Between the frame of an exercise bike and its tilting handlebar stands this column, with the console's wires inside.

Datum: the middle of its lower end.

- Below: a 45 x 40 mm steel spigot, the longer side fore and aft, enters it by 49 mm. It leans 12 degrees forward.
- Above: the handlebar's pivot, 85 mm behind and 650 mm above the datum. There the column leans 13 degrees back. An 18 mm cross tube holds the pivot.
- An 8 mm cross bolt on the handlebar, 26 mm above the pivot, must be stopped after 18 degrees each way.
- The handlebar's bracket leaves 52 mm of width.
- A 28 mm wide index plate sits on the rear face, up to 40 mm above and below the pivot.
- Load: 300 N at the grips, about 1,030 mm above the datum.
- 30,000 a year.

A single bent steel tube joins the two slopes and keeps its inside free for the wires. The section is 50 x 45 mm with 2 mm walls, so the spigot fits with 1 mm to spare. Corner radii of 8 mm leave 29 mm of flat on the rear face, enough for the index plate.

300 N at 1,030 mm makes 309 Nm. On about 4,800 mm3 that is 64 MPa, well within mild steel.

The tube turns through 25 degrees on a radius of 400 mm, bent on a mandrel so that the thin walls do not buckle. About 61 mm stays straight at the foot, more than the spigot needs.

The holes are drilled after bending, in the straight upper part. One of 18 mm takes the pivot's cross tube. One of 24.5 mm, 26 mm above it, lets the 8 mm bolt move 8.25 mm each way, which stops the handlebar just past 18 degrees. The tube ends 44 mm above the pivot, leaving almost 6 mm of metal over that hole.

The model, in FreeCAD:

```python
"""Upright."""

import math

import FreeCAD as App
import Part
from FreeCAD import Vector

FRONT_LEAN = 12
BAR_LEAN = -13
MAST_W, MAST_H, MAST_WALL, MAST_R = 50, 45, 2, 8
FRONT_TUBE_END = 372
KNEE_S, PIVOT_S, UPRIGHT_R, UPRIGHT_TOP = 526, 516, 400, 44
LIMIT_R = 26

# The pivot is the origin, with the upper leg along Z
BEND = math.radians(FRONT_LEAN - BAR_LEAN)
WAY = Vector(math.sin(BEND), 0, math.cos(BEND))
LOWER_LEG = KNEE_S - (FRONT_TUBE_END + 4)
TANGENT = UPRIGHT_R * math.tan(BEND / 2)
KNEE = Vector(0, 0, -PIVOT_S)
FOOT = KNEE - WAY * LOWER_LEG

bend_start = KNEE - WAY * TANGENT
bend_end = KNEE + Vector(0, 0, TANGENT)
bend_middle = bend_end + Vector(
    UPRIGHT_R * (math.cos(BEND / 2) - 1), 0, -UPRIGHT_R * math.sin(BEND / 2)
)
path = Part.Wire([
    Part.LineSegment(FOOT, bend_start).toShape(),
    Part.Arc(bend_start, bend_middle, bend_end).toShape(),
    Part.LineSegment(bend_end, Vector(0, 0, UPRIGHT_TOP)).toShape(),
])


def bent(w, h, r):
    """A solid bar with rounded corners, swept along the upright's path."""
    x, y = w / 2 - r, h / 2 - r
    core = Part.makePolygon([
        Vector(-x, -y, 0),
        Vector(x, -y, 0),
        Vector(x, y, 0),
        Vector(-x, y, 0),
        Vector(-x, -y, 0),
    ])
    profile = core.makeOffset2D(r).Wires[0]
    profile.rotate(Vector(0, 0, 0), Vector(0, 1, 0), math.degrees(BEND))
    profile.translate(FOOT)
    return path.makePipeShell([profile], True, False)


outside = bent(MAST_W, MAST_H, MAST_R)
inside = bent(MAST_W - 2 * MAST_WALL, MAST_H - 2 * MAST_WALL, MAST_R - MAST_WALL)

upright_holes = [
    Part.makeCylinder(d / 2, 2 * MAST_H, Vector(0, -MAST_H, z), Vector(0, 1, 0))
    for d, z in ((18, 0), (24.5, LIMIT_R))
]

result = outside.cut(inside).cut(upright_holes).removeSplitter()
Part.show(result)
```
